The arms of a spraying drone fold sideways for transport. This part ends the outer half of an arm at the fold. Datum: the joint's face on the tube's axis, with x outward.

- Arm tube: 40 mm outside, 37 inside, starting at x = 16, with a 3.2 mm hole in each side at x = 81. A band 8 mm wide closes round the joint at x = 90.
- Inner half: a 48 mm face with two lugs 13.2 mm apart. They stand 5.5 mm proud and begin 12.5 mm from the axis. The pocket between them is 9.6 mm deep and begins 8.4 mm from the axis.
- Hinge pin: 6 mm slotted spring pin, vertical, at x = 0, 18 mm aside. The fold must stop at 116°.
- Lock sleeve: bore 48.15 mm, narrowing to 44.7 at x = 14, where it pulls the joint shut. Opened, it slides out 45 mm.
- A 10 × 21 mm plug passes through.
- Bending at the face: 80 N m.
- Wet, dusty; 1,200 a year.

Nearly every surface here is round about one axis, so it is turned, and only the hinge end, the slit and the side holes need milling and drilling. I choose 7075 because the pin hole leaves just 2.5 mm of metal at the tongue's tip.

The 48 mm knuckle steps down to 44.5 mm at x = 14, and the sleeve pulls on that shoulder. The same 44.5 mm runs to the end, so the sleeve can slide back. Inside, a 25 mm bore passes the plug, whose diagonal is 23.3 mm.

The tube sits 78 mm deep in a 40.1 mm bore, with room for adhesive. A slit lets the band close the mouth, and two M3 cross screws back up the bond. The 2.2 mm wall sees 27 MPa even if the tube gave no help.

A 13 mm tongue fits between the lugs. The recesses beside it are 9.6 mm deep and clear the lugs, whose corners swing 7.8 mm from the pin. The other half's pocket is as deep, which is 6 × tan 58°, so its rim meets this knuckle's side at 116°.

The model, in OpenSCAD:

```openscad
// Outer socket.

$fn = 180;
eps = 0.01;

SIDES = [1, -1];
LEAD_IN = 0.5;

SOCKET_D = 44.5;
SOCKET_BORE = 40.1;
SOCKET_SEAT = 16;
OUTER_END = 94;
KNUCKLE_D = 48;
KNUCKLE_WEB = 13;
RELIEF_BORE = 34;
LEAD_BORE = 25;
SHOULDER_X = 14;
SHOULDER_BREAK = 0.3;
PIN_Y = 18;
PIN_D = 6;
LUG_L = 5.5;
LUG_Y = 12.5;
TONGUE_H = 13;
FOLD = 116;
RECESS_DEPTH = round(10 * (KNUCKLE_D / 2 - PIN_Y) * tan(FOLD / 2)) / 10;  // the other half's pocket is as deep, and its rim stops the fold
RECESS_Y = 8.4;
SLIT_W = 2.5;
SLIT_L = 12;
CROSS_X = 81;
CROSS_D = 3;
CROSS_DEPTH = 5;
SLEEVE_D = 58;

// From the knuckle's end to the mouth that takes the tube.
SOCKET_INSIDE = [
    [LEAD_BORE, -LUG_L],
    [LEAD_BORE, KNUCKLE_WEB],
    [RELIEF_BORE, KNUCKLE_WEB],
    [RELIEF_BORE, SOCKET_SEAT],
    [SOCKET_BORE, SOCKET_SEAT],
    [SOCKET_BORE, OUTER_END - LEAD_IN],
    [SOCKET_BORE + 2 * LEAD_IN, OUTER_END]
];

OUTER_SOCKET = [
    [SOCKET_D - 2 * LEAD_IN, OUTER_END],
    [SOCKET_D, OUTER_END - 3 * LEAD_IN],
    [SOCKET_D, SHOULDER_X],
    [KNUCKLE_D - 2 * SHOULDER_BREAK, SHOULDER_X],
    [KNUCKLE_D, SHOULDER_X - SHOULDER_BREAK],
    [KNUCKLE_D, -LUG_L]
];

// Revolves a closed run of [diameter, place along the axis] about X.
// The half step turns a flat of the bore, not a corner, to the lug.
module turn(profile) {
    rotate([0, 90, 0])
        rotate([0, 0, 180 / $fn])
            rotate_extrude()
                polygon([for (p = profile) [p[0] / 2, p[1]]]);
}

// Extrudes a YZ section from one place along X to another.
module along_x(start, end) {
    translate([start, 0, 0])
        rotate([90, 0, 90])
            linear_extrude(end - start)
                children();
}

// What stands proud of the mating face.
module lug_section() {
    translate([LUG_Y, -TONGUE_H / 2])
        square([KNUCKLE_D / 2, TONGUE_H]);
}

// What is sunk into the mating face for the other socket.
module recess_section() {
    difference() {
        translate([RECESS_Y, -KNUCKLE_D / 2])
            square([KNUCKLE_D / 2, KNUCKLE_D]);
        translate([RECESS_Y - 1, -TONGUE_H / 2])
            square([KNUCKLE_D / 2 + 2, TONGUE_H]);
    }
}

difference() {
    turn(concat(OUTER_SOCKET, SOCKET_INSIDE));

    along_x(-LUG_L - 1, 0)
        difference() {
            circle(d = SLEEVE_D);
            lug_section();
        }

    along_x(-eps, RECESS_DEPTH)
        recess_section();

    translate([0, PIN_Y, 0])
        cylinder(d = PIN_D, h = 2 * KNUCKLE_D, center = true);

    // the slit that lets the collar close it
    translate([OUTER_END, 0, -KNUCKLE_D])
        linear_extrude(KNUCKLE_D)
            hull()
                for (s = SIDES)
                    translate([s * SLIT_L, 0])
                        circle(d = SLIT_W);

    for (s = SIDES)
        translate([CROSS_X, s * (SOCKET_D / 2 + 1), 0])
            rotate([s * 90, 0, 0])
                cylinder(d = CROSS_D, h = CROSS_DEPTH + 1);
}
```
